We need the front end cover of a 95,000 rpm generator, 20 a year. Measure from the housing's front face where the cover seats, 2 mm behind the housing's outer rim, forward positive. The housing has an 84 mm bore and three M4 threads on a 93 mm circle; the winding starts 5 mm inside. The cover holds a 28 x 8 mm bearing lying from +6 to -2. Its outer ring must float in an O-ring, 28 x 1.5, and slide under a wave spring (28 outside, 24 inside, 2 mm high when fitted, 40 N) that pushes it backward. A fan runs with its back at +14 and sucks cooling air through the gap between rotor and winding, 40 to 42 mm in diameter. A dome of 102 mm inside diameter slips over the cover and takes three radial M3 screws at +7, each 30 degrees from a housing screw.

Concentricity matters most at this speed, so spigot and bearing seat are turned in one chucking from 6061-T6. The spigot is 83.9 mm across and 4 mm long, which stops 1 mm short of the winding.

The seat is 28.06 mm in diameter, so the ring floats. A groove 2 mm wide and 30.4 mm across leaves the O-ring 1.2 mm of room, a squeeze of 20%. The seat goes 2 mm deeper than the bearing for the spring, which rests on a shoulder with a 24.06 mm opening.

The flange is 13 mm thick. That keeps 1 mm from the fan and leaves depth round the rim for the dome's M3 threads; its 101.8 mm diameter lets the dome slip on. Three 4.5 mm holes take the housing screws.

Six 5 mm vents on a 38 mm circle open onto the rotor's gap. Together they have 118 mm², close to the gap's own 129 mm², so they don't choke it much.

The part in FreeCAD (millimetres):

```python
"""Front shield. z runs backward along the shaft; the housing face it seats on, the brief's datum, is at z = -112."""

import FreeCAD as App
import Part
from FreeCAD import Vector
from math import cos, radians, sin

PITCH = {3: 0.5, 4: 0.7, 5: 0.8, 6: 1, 8: 1.25}  # ISO 261 coarse
CLEAR = {3: 3.4, 4: 4.5, 5: 5.5, 6: 6.6, 8: 9}  # ISO 273 medium
SLIP = 0.1
THREAD_DEPTH = {3: 9, 4: 9, 5: 14}
SPIGOT_H = 2
GEN_FRONT = -114
GEN_BORE_R = 42
GEN_SKIN_R = 51
SHIELD_SCREW_R = 46.5
SHIELD_VENT_R = 19
SHIELD_VENT_D = 5
SHIELD_FACE = -125
GEN_BEARING, GEN_BEARING_Z = (12, 28, 8), (-118, -28)  # 6001 hybrid ceramic
DOME_R = 52
DOME_SCREW_Z = -119
SPRING_H = 2
DAMPER_PLAY, DAMPER_DEPTH, DAMPER_W = 0.06, 1.2, 2  # the bearing's outer ring floats in an O-ring of 1.5 cord, squeezed by 20%


def outline(points):
    """A closed face through (x, z); a third number, negative, chamfers that corner."""
    corners = [Vector(p[0], 0, p[1]) for p in points]
    path = []
    for i, (corner, point) in enumerate(zip(corners, points)):
        if len(point) > 2:
            for other in (corners[i - 1], corners[(i + 1) % len(corners)]):
                path.append(corner + (other - corner).normalize() * -point[2])
        else:
            path.append(corner)
    return Part.Face(Part.makePolygon(path + path[:1]))


def polar(r, angle):
    return r * cos(radians(angle)), r * sin(radians(angle))


def circle_of(r, count, start=0):
    return [polar(r, start + k * 360 / count) for k in range(count)]


def radial(r, angle, z):
    """A place on a round wall and the direction inward from it."""
    return Vector(*polar(r, angle), z), Vector(*polar(-1, angle), 0)


def holes(points, z, d, depth):
    """Holes down from the face at z."""
    return [Part.makeCylinder(d / 2, depth, Vector(x, y, z), Vector(0, 0, -1)) for x, y in points]


def side_holes(places, d, depth):
    return [Part.makeCylinder(d / 2, depth, place, inward) for place, inward in places]


SHIELD_HOLES = circle_of(SHIELD_SCREW_R, 3)
SHIELD_VENTS = circle_of(SHIELD_VENT_R, 6)
GEN_A = GEN_FRONT + SPIGOT_H
FORE_Z, AFT_Z = GEN_BEARING_Z
GEN_RACE_R = (GEN_BEARING[1] + DAMPER_PLAY) / 2
GEN_RACE_W = GEN_BEARING[2]
GEN_DAMPER_R = GEN_BEARING[1] / 2 + DAMPER_DEPTH
FORE_DAMPER_Z = FORE_Z + GEN_RACE_W / 2
DOME_SCREWS = (90, 210, 330)
DOME_SEATS = [radial(DOME_R, a, DOME_SCREW_Z) for a in DOME_SCREWS]
FRONT_SHIELD_SECTION = [
    (GEN_RACE_R - 2, SHIELD_FACE), (GEN_SKIN_R - 0.1, SHIELD_FACE, -1), (GEN_SKIN_R - 0.1, GEN_A), (GEN_BORE_R - SLIP / 2, GEN_A), (GEN_BORE_R - SLIP / 2, GEN_A + 4, -0.5),
    (GEN_RACE_R, GEN_A + 4, -0.5), (GEN_RACE_R, FORE_Z - SPRING_H), (GEN_RACE_R - 2, FORE_Z - SPRING_H)]


def make_front_shield():
    shield = outline(FRONT_SHIELD_SECTION).revolve(Vector(0, 0, 0), Vector(0, 0, 1), 360)
    shield = shield.cut(Part.makeCylinder(GEN_DAMPER_R, DAMPER_W, Vector(0, 0, FORE_DAMPER_Z - DAMPER_W / 2)))
    shield = shield.cut(holes(SHIELD_HOLES, GEN_A, CLEAR[4], GEN_A - SHIELD_FACE))
    shield = shield.cut(holes(SHIELD_VENTS, GEN_A + 4, SHIELD_VENT_D, 20))
    shield = shield.cut(side_holes(DOME_SEATS, 3, THREAD_DEPTH[3]))
    shield = shield.cut(side_holes(DOME_SEATS, 3 - PITCH[3], THREAD_DEPTH[3] + 3 * PITCH[3]))
    return shield


result = make_front_shield()
Part.show(result)
```
